We need the left frame rail of a 1:14 radio-controlled truck, 200 a year, for gravel and wet grass. Datum: outer face, half height, over the rear axle; y forward, mm.

It carries half of 98 N at y 94, between supports at 57.5 and 478. Fittings sit 9 above and 9 below the datum. Crossmember ends, 12 high, enter from inboard. The bumper's back is at y 585.

Screws through the side, at half height: M2.5 at −56.5, −49.5, 17, 45, 152.5, 159.5, 303, 436.5, 443.5, 563.5, 570.5; M3 at 312.5, 321.5, 424.9.
Screws into the side: M2.5 at 335, 395, 487, 496, 526.6, 535.6, and 4 lower at 195, 279.
Into the top, 4 inboard: M2.5 at 296, 305; M2 at 69, 163, 209, 250, 335, 415, 560.
Into the underside, 4 inboard: M2.5 at 37.5, 77.5, 516, 540; M2 at 405.5, 414.5.

The fittings ask for flat faces above, below and outside, and the crossmembers for an opening inboard. That is a channel with its back outward, 18 mm high and 8 mm wide.

The payload hardly matters. Half of 98 N bends the rail by about 1,630 N mm, and over a section modulus of 320 mm³ that is 5 MPa. The threads set the wall: 2.5 mm gives an M2.5 screw five turns. It also leaves 13 mm inside, so the 12 mm crossmember ends enter with 0.5 mm above and below.

I use mild steel, since these threads will be undone often, and blacken it. The rail is sawn to 650 mm, from y −74 to 576, which stays 9 mm short of the bumper. The sawn ends get a 0.4 mm chamfer. All holes are square to a face, so a jig can guide the drill. Screws that pass through get 2.7 or 3.2 mm holes. Six more 2.4 mm holes in the top flange, y −9 to 41, have no fitting yet.

CAD program (build123d, mm):

```python
"""Left rail."""

from math import acos, cos, radians, sin, tan
from build123d import *

CLEAR = {1.6: 1.8, 2: 2.2, 2.5: 2.7, 3: 3.2, 4: 4.3}
MIDDLE_Y = 115
FRONT_Y = 478
BOGIE_Y = MIDDLE_Y / 2
RAIL_X, RAIL_TOP, RAIL_H, RAIL_W, RAIL_T = 30, 114, 18, 8, 2.5
RAIL_REAR, RAIL_FRONT, RAIL_EDGE = -74, 576, 0.4
RAIL_Z = RAIL_TOP - RAIL_H / 2
FLANGE_X = RAIL_X - RAIL_W / 2
MEMBER_Y, MEMBER_SCREWS = (156, 440, 567), (-3.5, 3.5)
REAR_MEMBER_Y = -53
BRACE_Y, BRACE_SCREWS = 31, (-14, 14)
SPARE_HOLES_Y = range(-9, 42, 10)
TANK_Y = 237
STRAP_Y = (-42, 42)
DECK_BAR_Y = (209, 250)
RACK_SCREWS_Y = (296, 305)
EXHAUST_Y = 325
EXHAUST_SCREWS = (7, 19)
SIDE_PLATE_SCREWS = (335, 395)
FIFTH_Y = 94
RUNNER_SCREWS = (-25, 69)
HANGER_SCREWS = (-20, 20)
SPRING_T = 0.6
SPRING_R = 110
SPRING_SWEEP = 20
PAD_Z = 17.6
DAMPER_LOW = (46, 13.5, 11)
SWAY_Y = 410
SWAY_SCREWS = (-4.5, 4.5)
SERVO_AT = (-10, 528, 78)
SERVO_POST_SCREWS = (-12, 12)
CASE_Y = 308
CASE_LUG_Y = (4.5, 13.5)
CASE_BRACKET_SCREW = -5
CAB_Y = 320
FLOOR_SCREWS_Y = (15, 95, 240)
ADD = Mode.ADD
CUT = Mode.SUBTRACT
X, Y, Z = Vector(1, 0, 0), Vector(0, 1, 0), Vector(0, 0, 1)


def face_of(runs):
    """The face inside lines (two points) and arcs (three)."""
    face = Face(Wire([(Edge.make_line if len(run) == 2 else Edge.make_three_point_arc)(*run) for run in runs]))
    return face if face.normal_at().Z > 0 else -face


def outline(corners):
    """A face through the corners, each rounded by its radius."""
    points, ends = [Vector(*c[:2]) for c in corners], []
    for k, (corner, p) in enumerate(zip(corners, points)):
        if len(corner) < 3 or not corner[2]:
            ends.append([p])
            continue
        back, on = (points[k - 1] - p).normalized(), (points[(k + 1) % len(points)] - p).normalized()
        half = acos(back.dot(on)) / 2
        reach, rise = corner[2] / tan(half), corner[2] / sin(half) - corner[2]
        ends.append([p + back * reach, p + (back + on).normalized() * rise, p + on * reach])
    runs = [run for before, here in zip(ends[-1:] + ends, ends) for run in ([before[-1], here[0]], here)]
    return face_of(run for run in runs if (run[0] - run[-1]).length > 1e-6)


def oblong(u0, u1, v0, v1, r=0):
    return [(u0, v0, r), (u1, v0, r), (u1, v1, r), (u0, v1, r)]


def circles(d, *centres):
    with BuildSketch() as sketch:
        with Locations(*(centres or [(0, 0)])):
            Circle(d / 2)
    return sketch.sketch


def sketch_plane(axis, at):
    return {"x": Plane.YZ.offset(at), "y": Plane.XZ.offset(-at), "z": Plane.XY.offset(at)}[axis]


def pad(axis, a, b, *shapes, mode=ADD):
    """Extrudes the sketches along the axis from a to b."""
    faces = [face for shape in shapes for face in (sketch_plane(axis, a) * (outline(shape) if isinstance(shape, list) else shape)).faces()]
    extrude(faces, amount=abs(b - a), dir={"x": X, "y": Y, "z": Z}[axis] * (1 if b > a else -1), mode=mode)


def pocket(axis, a, b, *shapes):
    pad(axis, a, b, *shapes, mode=CUT)


def holes(axis, a, b, d, *centres):
    pocket(axis, a, b, circles(d, *centres))


EYE_R = 2.85
SPRING_EYE = (8 + SPRING_R * sin(radians(SPRING_SWEEP)) + 9 * cos(radians(SPRING_SWEEP)) - EYE_R * sin(radians(SPRING_SWEEP)),
              PAD_Z + 2.5 * SPRING_T + SPRING_R * (1 - cos(radians(SPRING_SWEEP))) + 9 * sin(radians(SPRING_SWEEP)) + EYE_R * cos(radians(SPRING_SWEEP)))
HANGER_Y = FRONT_Y + SPRING_EYE[0]
SHACKLE_Y = FRONT_Y - SPRING_EYE[0]
TOWER_Y = FRONT_Y + DAMPER_LOW[1]
PLATE_SCREWS, TANK_SCREW_Z = (-4.5, 4.5), 101
side = -1

inward, flange, half = -side, side * (FLANGE_X - RAIL_X), RAIL_H / 2
web = [(CLEAR[2.5], [y + k for y in (REAR_MEMBER_Y, *MEMBER_Y) for k in MEMBER_SCREWS] + [BRACE_Y + k for k in BRACE_SCREWS] + [CASE_Y + CASE_BRACKET_SCREW]),
       (CLEAR[3], [SHACKLE_Y, *(CASE_Y + k for k in CASE_LUG_Y)]),
       (2.5, [y + k for y in (HANGER_Y, TOWER_Y) for k in PLATE_SCREWS] + ([EXHAUST_Y + k for k in EXHAUST_SCREWS] if side > 0 else list(SIDE_PLATE_SCREWS)))]
top = [(2.4, SPARE_HOLES_Y), (2.5, RACK_SCREWS_Y), (2, [*(FIFTH_Y + k for k in RUNNER_SCREWS), *DECK_BAR_Y, *(CAB_Y + k for k in FLOOR_SCREWS_Y)])]
bottom = [(2.5, [BOGIE_Y + k for k in HANGER_SCREWS] + [SERVO_AT[1] + k for k in SERVO_POST_SCREWS]), (2, [SWAY_Y + k for k in SWAY_SCREWS])]
with BuildPart() as part:
    pad("y", RAIL_REAR, RAIL_FRONT, oblong(0, inward * RAIL_W, -half, half))
    chamfer([e for e in part.edges().filter_by(Axis.Y, reverse=True) if abs(e.center().X) < RAIL_W - RAIL_T], RAIL_EDGE)  # on the sawn ends
    pocket("y", RAIL_REAR, RAIL_FRONT, oblong(inward * RAIL_T, inward * RAIL_W, RAIL_T - half, half - RAIL_T))
    for d, row in web:
        holes("x", 0, inward * RAIL_T, d, *((y, 0) for y in row))
    holes("x", 0, inward * RAIL_T, 2.5, *((TANK_Y + k, TANK_SCREW_Z - RAIL_Z) for k in STRAP_Y))
    for end, rows in ((half, top), (-half, bottom)):
        for d, row in rows:
            holes("z", 0, end, d, *((flange, y) for y in row))

result = part.part
```
